Two parallel rods carry the reaching arm of a laboratory vial tray and slide with it, 123 mm out and back, in oiled bronze bushes of 5 mm bore; the tray is wiped with water and ethanol. Each rod passes through two walls of the arm, whose outer faces are 190 mm apart, and has 4 mm of free room beyond each. It is pushed in lengthwise when the arm is already in place over the bushes, must then stay put, and must come out again for service. The worst load is 6 N across one rod, 125 mm beyond the nearest bush, and 6,000 rods are needed a year.

A rod that slides in bronze has to be hard, smooth and rustproof: 420 stainless, turned, hardened and ground centreless. Ground to 4.96 mm, it has 0.04 mm of play in the bushes.

The load makes 6 × 125 = 750 N·mm. On a section modulus of 12 mm³ that is 62 MPa, far below what the hardened steel bears. Stiffness matters more, and the rod bends about 0.65 mm over those 125 mm.

To go in lengthwise it can have no head, so each end has a groove for an E-clip, 3.2 mm in diameter and 0.65 mm wide. The grooves' inner edges are 190.6 mm apart, which leaves 0.3 mm beside each wall. With 1.5 mm of rod beyond each groove the length is 194.9 mm, so the ends stand about 2.5 mm proud of the walls. Chamfers of 0.3 mm lead the rod into the bushes.

The part in build123d (millimetres):

```python
"""Guide rod."""

from build123d import *

REACH = 123
ROD_D = 5
BUSH_L = 8
BUSHES_X = (-10, 42)
LEG_T = 3.5
REAR_STOP = BUSHES_X[0]
FRONT_STOP = BUSHES_X[1] + BUSH_L + REACH
GROOVE_D, GROOVE_W, ROD_END, ROD_PLAY, END_PLAY = 3.2, 0.65, 1.5, 0.04, 0.3  # DIN 6799 grooves
ROD_L = FRONT_STOP - REAR_STOP + 2 * (LEG_T + END_PLAY + GROOVE_W + ROD_END)
UP = (Align.CENTER, Align.CENTER, Align.MIN)


def revolved(*points):
    """A round body about z from its (radius, height) outline."""
    with BuildPart() as p:
        with BuildSketch(Plane.XZ):
            Polygon(*points, align=None)
        revolve(axis=Axis.Z)
    return p.part


def ring(bore, d, height):
    return revolved((bore / 2, 0), (d / 2, 0), (d / 2, height), (bore / 2, height))


with BuildPart() as p:
    Cylinder((ROD_D - ROD_PLAY) / 2, ROD_L, align=UP)
    chamfer(p.edges().filter_by(GeomType.CIRCLE), 0.3)
    with Locations((0, 0, ROD_END), (0, 0, ROD_L - ROD_END - GROOVE_W)):
        add(ring(GROOVE_D, ROD_D, GROOVE_W), mode=Mode.SUBTRACT)

result = p.part
```
